Inside each fin cartridge of an underwater vehicle, two ball bearings of 15 x 28 x 7 mm sit in one 28 mm bore. Their facing sides are 10 mm apart, nominally. Something must keep the outer rings apart.

At the faces, each outer ring covers diameters from about 24 to 28 mm. The inner rings and the 15 mm shaft turn, so nothing may touch them. Sea pressure pushes the shaft inward with 1.4 kN. The outer bearing hands this to your part, which passes it to the inner bearing and a circlip below. End play varies from set to set and has to be taken up here. The cartridge is dry inside. We fit 36 a year.

A plain ring does it, turned from 6061-T6 tube. Its bore of 24 mm keeps it on the outer rings and clear of everything that turns. Outside it measures 27.8 mm, so it slides into the 28 mm bore with 0.1 mm all round.

Inside its chamfer, each end face has π x (13.6² - 12²) = 129 mm², and 1.4 kN puts 11 MPa on it. Steel would gain nothing here, and aluminium is quickly faced on the lathe. That matters because the length is trimmed to each bearing set to remove its end play.

The ring is turned 10.5 mm long, because facing only shortens it. Each bearing may be 0.12 mm narrow and the circlip has 0.1 mm of slack in its groove, so a set can need 10 + 2 x 0.12 + 0.1 = 10.34 mm. A ring of 10 mm, the bare nominal gap, would leave such a set 0.34 mm of play. From 10.5 mm, each ring is faced down to its set.

Both outer edges have a 0.3 mm chamfer, which helps the ring into the bore. Facing takes up to 0.5 mm off one end, and the chamfer with it, so that edge is chamfered again before the ring leaves the lathe. The dry space needs no coating, and a coat would be cut away in facing.

CAD program (FreeCAD, mm):

```python
"""Bearing spacer."""

import FreeCAD as App
import Part
from FreeCAD import Vector

FIN_BEARING, FIN_BEARING_Z = (15, 28, 7), (74.5, 91.5)  # the upper one takes the sea's 1.4 kN on the shaft


def section(outside, inside):
    """The half section of a turned piece."""
    points = [Vector(r, 0, z) for z, r in inside + outside[::-1]]
    return Part.Face(Part.makePolygon(points + points[:1]))


RACE_R = FIN_BEARING[1] / 2
FACING = 0.5  # spare length to face off: a set can need 0.34 more than the nominal gap
SLEEVE_L, SLEEVE_R = FIN_BEARING_Z[1] - FIN_BEARING_Z[0] - FIN_BEARING[2] + FACING, RACE_R - 0.1
SLEEVE = [(0, SLEEVE_R - 0.3), (0.3, SLEEVE_R), (SLEEVE_L - 0.3, SLEEVE_R), (SLEEVE_L, SLEEVE_R - 0.3)], [(0, RACE_R - 2), (SLEEVE_L, RACE_R - 2)]


def make_bearing_spacer():  # faced at assembly to take up the end play
    return section(*SLEEVE).revolve(Vector(0, 0, 0), Vector(0, 0, 1), 360)


result = make_bearing_spacer()
Part.show(result)
```
